A network chip in a closed module gives off 0.85 W, and its only way out is up into the metal lid. Between the chip's top, 9 x 9 mm, and a flat block under the lid, 11.2 x 9.2 mm and centred on it, there is a gap of 1.2 mm. Fill that gap.

The temperature drop across it should stay under 5 K. The gap varies with the castings and the solder, so the filler must follow it and still touch both faces, squeezed by 10 to 25% so that it neither loses contact nor loads the solder joints heavily. It is put on the lid before closing and must stay there upside down. 0 to 70 °C, 200,000 a year.

A varying gap rules out a hard spacer, and paste would be too thick at 1.2 mm. A soft silicone sheet filled for 3 W/mK follows both faces and clings to the lid by its own tack.

A free thickness of 1.5 mm is squeezed by 0.3 mm, or 20%, inside the range asked for. The pad covers the whole chip, 9 x 9 mm. Its resistance is 0.0012 / (3 x 0.000081) = 4.9 K/W, so 0.85 W costs about 4.2 K. A smaller pad of 8 x 8 mm would cost 5.3 K and miss the limit.

The outline is a plain square with 0.5 mm corner radii, cut from sheet with a steel-rule die.

CAD program (CadQuery, mm):

```python
"""Chip thermal pad."""

import cadquery as cq

CHIP_PAD = (9.0, 1.5)
PAD_R = 0.5

result = (
    cq.Workplane("XY")
    .rect(CHIP_PAD[0], CHIP_PAD[0])
    .extrude(CHIP_PAD[1])
    .edges("|Z")
    .fillet(PAD_R)
)
```
